- Seals and holds the leads where they leave a motor's aluminium shell.
- The opening is a notch in the shell's end: 56 mm wide, 20 mm deep, with 6 mm corners at its floor. The wall is 11 mm thick in the notch's middle and 17 mm at its sides.
- A flat shield, screwed on last, closes the notch's open side.
- Three phase leads, 8 mm across, pass side by side at 20 mm pitch, centred, 9 mm above the notch's floor.
- One sensor lead, 3 mm across, passes at the same height, midway between two of them.
- The leads must not chafe on metal or pull on the winding. Dust and oil mist stay out.
- The shield must lift off without disturbing the leads.
- 400 a year, with no money for a mould.

Since the notch is open until the shield goes on, the seal can be a plain flat block that the shield squeezes. It is laser-cut from 10 mm nitrile sheet, which resists oil and needs no mould. Ten millimetres nearly fills the wall where it is thinnest.

The outline follows the notch, 56 mm wide with 6 mm corners, but stands 22.5 mm high in a 20 mm space. The shield presses it down by 2.5 mm, or 11 %. That pushes the rubber against the notch and closes the holes on the leads, so no clamp is needed.

The three 8 mm holes match the leads, with 4 mm of rubber left at each end. The 3 mm hole is drilled, with 4.5 mm to its neighbours. All the holes are closed rings, so the grommet must be threaded on before the cable lugs are crimped.

The model, in build123d:

```python
"""Lead grommet. Drawn free: the upper shield squeezes it by 11 %, round the leads and into the notch.

y is the height from the shell's far end, so the notch's floor lies at y = 180; z runs outward through the wall, from the grommet's inner face.
"""

import math
from build123d import *

SHELL_L = 200
LEAD_D = 8
LEAD_Z = 189
LEAD_PITCH = 20
NOTCH_HALF, NOTCH_DEEP, GROMMET_T, GROMMET_SQUEEZE = 28, 20, 10, 2.5  # the leads are laid into a notch in the shell's end
SENSOR_LEAD_D, SENSOR_LEAD_Y = 3, -10  # the temperature sensor's lead leaves between them


def contour(corners):
    """Corners (x, y), (x, y, "C", chamfer), (x, y, "R", fillet) or (x, y, "arc", radius), as points (x, y, radius of the arc that leads there; + bends left)."""
    points = []
    for before, corner, after in zip([corners[-1], *corners], corners, [*corners[1:], corners[0]]):
        kind, size = corner[2:] or (None, 0)
        if kind in (None, "arc"):
            points.append((*corner[:2], size))
            continue
        at = Vector(*corner[:2])
        back, on = (Vector(*before[:2]) - at).normalized(), (Vector(*after[:2]) - at).normalized()
        leg = size if kind == "C" else size / math.tan(math.radians(back.get_angle(on)) / 2)
        start, end = at + back * leg, at + on * leg
        points += [(start.X, start.Y, 0), (end.X, end.Y, 0 if kind == "C" else math.copysign(size, on.cross(back).Z))]
    return points


def flat(corners, plane=Plane.XY):
    """The sketch inside these corners."""
    points = contour(corners)
    with BuildSketch(plane) as sketch:
        with BuildLine():
            for start, end in zip([points[-1], *points], points):
                if end[2]:
                    RadiusArc(start[:2], end[:2], -end[2])
                elif math.dist(start[:2], end[:2]) > 1e-6:
                    Line(start[:2], end[:2])
        make_face()
    return sketch.sketch


def both_sides(half):
    """An outline that is alike left and right, from the corners of its right half."""
    return [*half, *[(-x, *rest) for x, *rest in half[::-1] if x]]


NOTCH_Z, NOTCH_CORNER = SHELL_L - NOTCH_DEEP, 6
LEAD_HOLES = [(k * LEAD_PITCH, LEAD_Z) for k in (-1, 0, 1)]


def lead_notch(top):
    """The corners of the notch in the shell's end, and of the grommet that fills it."""
    return both_sides([(NOTCH_HALF, NOTCH_Z, "R", NOTCH_CORNER), (NOTCH_HALF, top)])


GROMMET = lead_notch(SHELL_L + GROMMET_SQUEEZE)

with BuildPart() as grommet:
    with BuildSketch():
        add(flat(GROMMET))
        with Locations(*LEAD_HOLES):
            Circle(LEAD_D / 2, mode=Mode.SUBTRACT)
        with Locations((SENSOR_LEAD_Y, LEAD_Z)):
            Circle(SENSOR_LEAD_D / 2, mode=Mode.SUBTRACT)
    extrude(amount=GROMMET_T, dir=(0, 0, 1))

result = grommet.part
```
